This panel closes the front of a light-tight cabinet and frames its sideways-sliding door. With y left from the middle and z up from the cabinet floor's underside, it is joined for good to the floor's 14 mm upturned flange and ends at z = 335, where three M3 screws at y = 0 and ±140, z = 328 hold the sloping fascia behind it. Side covers at y = ±231 screw on with M3, 5.5 mm behind the front face, at z = 13, 138.5 and 264. The door runs behind the panel between tracks that end at z = 13.2 and start at z = 307; both should be hidden. Shut, its edge is at y = -153, and its safety switch needs 8 mm of travel before any gap. Open, its grip must stop with its far side at y = 176. A light box and its slides pass through at y = ±135, z = 18 to 102. At y = -198 sit two switches (19.2 high x 13 wide) at z = 168 and 208, a 10 mm lamp at z = 138 and a USB socket (15 x 8, screws 30 apart) at z = 253.

Nearly everything here is an opening in a flat face, so a laser-cut sheet of 1.21 mm DC01 does the work, with one 14 mm flange bent back at each side for the covers' pressed M3 nuts. It is powder-coated with the welded cabinet.

The door opening does three jobs. Its right edge is at y = -142, so the shut door laps it by 11 mm and the switch has its 8 mm before a gap shows. Its left edge is at y = 176, where it stops the grip. Its height, z = 15 to 307, hides both tracks and passes the light box 3 mm above the sill.

That leaves only a 15 mm strip under the opening. The floor's flange, welded behind it, backs it up to z = 14. The opening's corners have a 3 mm radius. The lamp's hole is 10.2 mm, and screws pass through 3.4 mm holes.

The part in CadQuery (millimetres):

```python
"""Front panel. Here z starts at the ground under the cabinet's feet, FOOT_H below the floor's underside."""

import cadquery as cq

WIDTH, FOOT_H = 465, 12
KNEE = 347  # where the fascia starts to lean
T, COVER_T = 1.21, 1.52  # sheet of chassis and of covers; every bend has one thickness inside
FLANGE, EDGE, SCREW_PITCH = 14, 5.5, 125.5  # the covers' screws stand EDGE from the rim
SIDE = WIDTH / 2 - COVER_T
CLEAR = {3: 3.4}
DOOR_Y, TURN_R, LEG = 217, 40, 370  # the groove's middle: side run, corner, each leg
TRACK_H = 12
SHELF = 331
LEAD = 40
SHUT, DOOR_TRAVEL = DOOR_Y - LEG, LEG - TURN_R - LEAD
GRIP_W = 10
GRIP_BACK = 34
JAMBS = (SHUT + 11, SHUT + GRIP_BACK + GRIP_W / 2 + DOOR_TRAVEL)  # the interlock opens before a gap does
SILL, LINTEL = 27, SHELF - TRACK_H
PANEL_Y = -198
ROCKER_CUT = (19.2, 13)
USB_CUT = (15, 8)
USB_PITCH = 30
WARNING_D = 10

ROWS = [25 + n * SCREW_PITCH for n in range(3)]
RIM = [(EDGE, z) for z in ROWS]
FASCIA_SCREWS = [(y, 340) for y in (-140, 0, 140)]
USB = (PANEL_Y, 265)
USB_SCREWS = [(PANEL_Y + s * USB_PITCH / 2, USB[1]) for s in (-1, 1)]
ROCKERS = {"uv": (PANEL_Y, 180), "lamp": (PANEL_Y, 220)}
WARNING = (PANEL_Y, 150)  # lit by the mains that feeds the light box
PRESSED = {"Clinch nut M3": 4.2}  # the hole that each is pressed into


def block(x, half):
    """Upright block from x rearward, its front corners rounded about the sheet's bends."""
    return (
        cq.Workplane("XY", origin=(x, 0, FOOT_H))
        .box(FLANGE, 2 * half, KNEE - FOOT_H, centered=(False, True, False))
        .edges("|Z and <X")
        .fillet(2 * T - x)
    )


# folded sheet
panel = block(0, SIDE).cut(block(T, SIDE - T))

# door opening
opening = (
    cq.Workplane("YZ")
    .center(sum(JAMBS) / 2, (SILL + LINTEL) / 2)
    .rect(JAMBS[1] - JAMBS[0], LINTEL - SILL)
    .extrude(T)
    .edges("|X")
    .fillet(3)
)
panel = panel.cut(opening)

# switches, sockets, warning light and screws
panel = (
    panel.copyWorkplane(cq.Workplane("YZ"))
    .pushPoints([ROCKERS["uv"], ROCKERS["lamp"]])
    .rect(ROCKER_CUT[1], ROCKER_CUT[0])
    .cutBlind(T)
    .pushPoints([USB])
    .rect(*USB_CUT)
    .cutBlind(T)
    .pushPoints([WARNING])
    .circle((WARNING_D + 0.2) / 2)
    .cutBlind(T)
    .pushPoints(FASCIA_SCREWS + USB_SCREWS)
    .circle(CLEAR[3] / 2)
    .cutBlind(T)
)

# clinch nuts in both flanges
nut_holes = (
    cq.Workplane("XZ")
    .pushPoints(RIM)
    .circle(PRESSED["Clinch nut M3"] / 2)
    .extrude(WIDTH / 2, both=True)
)
panel = panel.cut(nut_holes)

result = panel
```
